- Two ball bearings, 19 mm outside and 6 mm wide each, sit in a bore that is open below and 12 mm deep, in a 14 mm aluminium plate. This part keeps them in.
- Datum: the bore's axis and the plate's underside, with which the lower bearing is flush.
- A lead screw's shoulder presses the bearings downward, out of the bore. Worst load: 286 N, at which the lift's brake slips.
- A rotating hexagon nut, 11.6 mm over its corners and 3 mm high, hangs below the inner ring.
- A rotating pulley, 16 mm across, begins 4 mm below the plate.
- The plate is solid and free for fixings from 10 to 22 mm radius.
- Dry, inside a housing; 160 a year.

The part has to hold the outer ring and touch nothing that turns. A flat washer does that: 2 mm stainless sheet, laser-cut, with no second operation beyond tumbling.

The 15 mm bore covers 2 mm of the outer bearing's edge all round and leaves 1.7 mm beside the nut's corners. At 2 mm thick it stays 2 mm above the pulley.

Three M3 screws on a 13 mm radius leave 2 mm of aluminium between thread and bearing bore. Their heads hang lower than the pulley's top but stay 2.2 mm outside its rim. The outside diameter of 35 mm leaves 2.8 mm beyond the 3.4 mm holes.

Each screw takes 95 N. With 4.5 mm of lever to the ring, and 20 mm of circumference per screw at the bearing's edge, bending is 428 / 13.3 = 32 MPa, low for 304.

The model, in build123d:

```python
"""Bearing retainer; origin on the bore's axis, on the washer's underside, 2 mm below the plate's."""

import math
from build123d import *

CLEAR = {2.5: 2.9, 3: 3.4, 4: 4.5, 5: 5.5, 6: 6.6}  # clearance holes
BEARING_PASS = 15
RETAINER_D = 35
RETAINER_T = 2
RETAINER_R = 13
RETAINER_ANGLES = (90, 210, 330)


def around(r, angles, x=0, y=0):
    return [(x + r * math.cos(math.radians(a)), y + r * math.sin(math.radians(a))) for a in angles]


with BuildPart() as retainer:
    with BuildSketch():
        Circle(RETAINER_D / 2)
        Circle(BEARING_PASS / 2, mode=Mode.SUBTRACT)
        with Locations(*around(RETAINER_R, RETAINER_ANGLES)):
            Circle(CLEAR[3] / 2, mode=Mode.SUBTRACT)
    extrude(amount=RETAINER_T)

result = retainer.part
```
